Two forks lift a stack of pallets, 500 kg in all. Design the main bar of the fork on the −y side. Ten are needed a year.

Datum: station centre, floor, lift down. Pallets run in from +x, with their underside at z 700.
- Their cross boards, 145 mm wide, are centred at x 0 and ±527, undersides at z 800. The load may rest on the outer two only.
- The outer runner's inner face is at y −300, give or take 10 mm. Some pallets enter skewed.
- Fixed beams cross below at x ±485 to ±555, tops at z 676.
- Two yoke tubes, 60 mm square, at x ±70 and z 617 to 677, end at y −268 and are welded to the bar, which should close them.
- A 40 x 70 mm tube lies along the bar's inner face, from x −590 to 435.

Between beam tops at 676 and cross boards at 800 there is room for a deep, narrow bar. I use 12 mm S235 on edge, 100 mm high, from z 692 to 792. That leaves 16 mm below and 8 mm above.

Half the stack on one fork, shared by its two ends, is 1,226 N at x 527. Where the plain bar begins, at x 191, this gives 1,226 × 336 / 20,000 mm³ = 21 MPa.

In the middle a belly reaches down to z 609. It covers the yoke ends with an 8 mm rim for the weld.

The outer face is at y −280, so a runner at its nearest still passes with 10 mm. Past x 435, where the tube ends, the last 150 mm is bent inward by 15°, about 40 mm at the tip, and steers a skewed pallet. A 20 mm ramp on top of the nose leads it under a sagging board. The outline is laser-cut, and the bend is made on the brake.

The model, in build123d:

```python
"""Fork bar of the -y side.

x is the brief's. y points up from the plain bar's lower edge, at the brief's z 692;
z points outward from the bar's inner face, at the brief's y -268.
"""

from build123d import *

OPENING = 100  # underside of the cross boards
FORK_L = 1180
FORK_H = 100
FORK_T = 12
FORK_TOP = 792
FORK_LOW = FORK_TOP - FORK_H
FORK_LEAD_L, FORK_LEAD_H = 40, 20  # ramp at the entry
FORK_KNEE, FORK_BEND, FORK_R, FORK_NOSE_L = 435, 15, 20, 150  # the entry ends are bent inward and steer a skewed pallet
YOKE = 60
YOKE_X = 70
YOKE_CLEAR = 15
YOKE_RIM = 8
YOKE_LOW = FORK_TOP - OPENING - YOKE_CLEAR - YOKE
X, Y, Z = Vector(1, 0, 0), Vector(0, 1, 0), Vector(0, 0, 1)


def fork_outline():
    """Up to the knee; its belly closes the ends of the yoke tubes."""
    half, deep = YOKE_X + YOKE / 2 + YOKE_RIM, FORK_LOW - YOKE_LOW + YOKE_RIM
    with BuildSketch() as outline:
        Polygon((-FORK_L / 2, 0), (-half - deep, 0), (-half, -deep), (half, -deep), (half + deep, 0), (FORK_KNEE, 0), (FORK_KNEE, FORK_H), (-FORK_L / 2, FORK_H), align=None)
        fillet(outline.vertices().filter_by(lambda v: abs(v.X) < FORK_KNEE - 1 or (v.X < 0 and v.Y > 0)), 10)
    return outline.sketch


def fork_nose():
    with BuildSketch() as outline:
        Polygon((0, 0), (FORK_NOSE_L, 0), (FORK_NOSE_L, FORK_H - FORK_LEAD_H), (FORK_NOSE_L - FORK_LEAD_L, FORK_H), (0, FORK_H), align=None)
        fillet(outline.vertices().filter_by(lambda v: v.X > 0), 10)
    return outline.sketch


def make_far_fork_bar():
    """The bar of the +y side, which is mirrored below; its nose is bent toward +z, here the station's middle."""
    knee = Axis((FORK_KNEE, 0, FORK_T + FORK_R), -Y)
    along, across = X.rotate(Axis.Y, -FORK_BEND), Z.rotate(Axis.Y, -FORK_BEND)
    with BuildPart() as bar:
        with BuildSketch():
            add(fork_outline())
        extrude(amount=FORK_T)
        revolve(bar.faces().sort_by(Axis.X)[-1], knee, FORK_BEND)
        with BuildSketch(Plane(knee.position - across * (FORK_T + FORK_R), x_dir=along, z_dir=across)):
            add(fork_nose())
        extrude(amount=FORK_T, dir=across)
    return bar.part


with BuildPart() as bar:
    add(mirror(make_far_fork_bar(), Plane.XY.offset(FORK_T / 2), mode=Mode.PRIVATE))

result = bar.part
```
